Five servos in a drone's wings and fin each lie in a shallow plastic box let into the foam. A cover closes each box and lets the servo's arm out.

Datum: the servo's shaft, in the middle plane of its arm; y is forward.
- The box is 66 mm wide and 54 mm long with 4 mm corners at its floor, centred at y 8. Its draft narrows it to 65.65 × 53.65 mm at the rim, which lies 6.55 mm from the shaft's axis.
- Four 2.2 × 6.5 mm tapping screws on 59 × 47 mm, same centre.
- The arm is 2.5 mm thick, 7 mm wide at the shaft and 5.2 mm at its end, 22 mm out. From straight out it swings 30° forward and 38° aft.
- The servo's turning effort of 0.8 N m can press its 29 mm long case against the cover with 28 N.
- Outdoor surface, in the airflow; removable.
- 2,000 a year.

A flat plate does the job, so I laser-cut it from 1.5 mm ASA sheet, which stands sunlight and needs no mould. It stays thin because it lies in the airflow.

The arm's swing sets the slot. At the cover's outer face, 8.05 mm from the shaft, the arm's edge reaches about 10.1 mm aft and 8.2 mm forward. The slot runs from 12 mm aft to 16 mm forward. It is 4.4 mm wide, which leaves almost 1 mm on each side of the arm and keeps the opening small.

The outline is 65.6 × 53.6 mm, practically flush with the box's rim all round. Four 2.5 mm holes pass the screws freely. The 28 N from the servo pushes the plate off the rim, so the screws take it, at about 7 N each on average.

The part in build123d (millimetres):

```python
"""Servo cover. The origin lies in its outer face, 8.05 mm from the shaft's axis; z points in toward the shaft."""

from build123d import *

CORNERS = ((1, 1), (-1, 1), (1, -1), (-1, -1))
SERVO_BASE, SERVO_BASE_Y, SERVO_SCREWS = (66, 54), 8, (59, 47)
CUT = Mode.SUBTRACT


def rounded(corners):
    """A face through corners (x, y, radius)."""
    with BuildSketch() as sketch:
        points = [c[:2] for c in corners]
        area = sum(a[0] * b[1] - a[1] * b[0] for a, b in zip(points, points[1:] + points[:1]))
        Polygon(*(points if area > 0 else points[::-1]), align=None)
        for x, y, radius in corners:
            if radius:
                fillet(sketch.vertices().sort_by_distance((x, y, 0))[0], radius)
    return sketch.face()


def plan(half, inset=0):
    """A symmetric outline from its starboard corners, listed from the front."""
    ends = {0: -inset, len(half) - 1: inset}
    side = [(x - inset, y + ends.get(k, 0), max(r - inset, 1)) for k, (x, y, r) in enumerate(half)]
    return rounded(side + [(-x, y, r) for x, y, r in side[::-1]])


def oblong(width, length, corner, y=0):
    return [(width / 2, y + length / 2, corner), (width / 2, y - length / 2, corner)]


def grid(width, length, y=0):
    return [(sx * width / 2, y + sy * length / 2) for sx, sy in CORNERS]


outline = plan(oblong(*SERVO_BASE, 4, SERVO_BASE_Y), 0.2)
cutouts = [plan([(2.2, 16, 1), (2.2, -12, 1)])]
holes = [(2.5, grid(*SERVO_SCREWS, SERVO_BASE_Y))]
thick = 1.5

with BuildPart() as piece:
    with BuildSketch():
        add(outline)
        for cutout in cutouts:
            add(cutout, mode=CUT)
        for d, places in holes:
            with Locations(*places):
                Circle(d / 2, mode=CUT)
    extrude(amount=thick)

result = piece.part
```
